A manipulator's hand moves 100 mm in and out on a sliding sleeve, which also houses the bearings of the turning spindle. That sleeve is your part.

Distances run forward from its rear face:
- Two ball bearings, 55 × 80 × 13, lie at 23 to 36 and at 154 to 167.
- A gear of 78 mm diameter on the spindle turns at 6 to 20. Its pinion, 30 mm across, has its axis 51 mm above the sleeve's.
- A carrier plate is held to the rear face by six M3 screws on an 86 mm circle, at 0° and ±40° from the horizontal on each side. It brings up to 3 kN of push or pull, from a screw 72 mm below the sleeve's axis.

The sleeve slides in a greased bronze bore of 92.1 mm, behind a wiper. The hand holds 716 N, 209 mm ahead of the front bearing. Water and dust reach the exposed end. Three a year.

The outside is a sliding face that gets wet, so the quill is stainless 304, turned from tube and polished. At 91.92 mm it has 0.18 mm of play in its bore. It is 173 mm long.

The hand's load gives 716 × 209 = 150 N·m, which the bearings, 131 mm apart, take as 1.1 kN at the rear and 1.9 kN in front. Their seats are bored to 79.98 mm for a tight fit. Between them the bore drops to 74 mm and leaves a 3 mm shoulder for each outer ring.

The rear seat's bore runs out to the end face, which gives the 78 mm gear 1 mm all round. A window 32 mm wide and 22 long, open to the rear, lets the pinion in.

The wall at the rear is 6 mm, and the six M3 threads sit in its middle. A pull of 3 kN, 72 mm below the axis, tilts the carrier about the top of the rear face, 43 mm above the axis, and loads the two lowest screws with 1.7 kN each. An M3 screw of class 10.9 bears 4.2 kN.

Ahead of the window the outside is a plain 91.92 mm. On every stroke 100 mm of it passes the wiper's lip, and a groove there, even 1 mm deep, would wear the lip with its sharp edges and carry water and dust into the greased bore.

CAD program (CadQuery, mm):

```python
"""Quill. Its axis is z, which points forward, and y is up; the rear face lies at z = 295."""

import math
import cadquery as cq


def polar(radius, angle, centre=(0, 0)):
    return (centre[0] + radius * math.cos(math.radians(angle)), centre[1] + radius * math.sin(math.radians(angle)))


PITCH = {3: 0.5, 4: 0.7, 5: 0.8, 6: 1, 8: 1.25, 10: 1.5, 12: 1.75, 16: 2, 20: 2.5}
BEARINGS = {"6004": (20, 42, 12), "6205": (25, 52, 15), "6206": (30, 62, 16), "61911": (55, 80, 13), "NJ1011": (55, 90, 18)}
LEAD = 0.5
N7 = 0.02
QUILL_D = 92
QUILL = (295, 468)
QUILL_SCREWS = [polar(43, a + b) for a in (0, 180) for b in (-40, 0, 40)]
ROLL_GEAR_Z = (301, 315)
SPINDLE_BEARINGS = (318, 449)


def tapped(m, depth=None):
    """The tool for a blind thread along +z, with the core hole three pitches deeper."""
    depth, core = depth or math.ceil(2 * m + 1.5 * PITCH[m]), round(m - PITCH[m] + 0.01, 1)
    return (
        cq.Workplane("XZ")
        .polyline([
            (0, 0),
            (m / 2, 0),
            (m / 2, depth),
            (core / 2, depth),
            (core / 2, depth + 3 * PITCH[m]),
            (0, depth + 3 * PITCH[m] + 0.3 * core),
        ])
        .close()
        .revolve(360, (0, 0, 0), (0, 1, 0))
    )


(start, end), d, bore = QUILL, QUILL_D - 0.08, BEARINGS["61911"][1] - N7

quill = (
    cq.Workplane("XZ")
    .polyline([
        (bore / 2, start),
        (d / 2, start),
        (d / 2, end),
        (bore / 2, end),
        (bore / 2, SPINDLE_BEARINGS[1]),
        (74 / 2, SPINDLE_BEARINGS[1]),
        (74 / 2, SPINDLE_BEARINGS[0] + 13),
        (bore / 2, SPINDLE_BEARINGS[0] + 13),
    ])
    .close()
    .revolve(360, (0, 0, 0), (0, 1, 0))
    .faces("<Z or >Z").edges().chamfer(LEAD)
    .edges(cq.selectors.RadiusNthSelector(0)).chamfer(LEAD)
)

# window for the roll pinion
window = (
    cq.Workplane("XY")
    .box(32, QUILL_D, ROLL_GEAR_Z[1] + 2 - (start - 10), centered=(True, False, False))
    .edges("|Y").fillet(3.5)
    .translate((0, 0, start - 10))
)
quill = quill.cut(window)

screw = tapped(3)
for x, y in QUILL_SCREWS:
    quill = quill.cut(screw.translate((x, y, start)))

result = quill
```
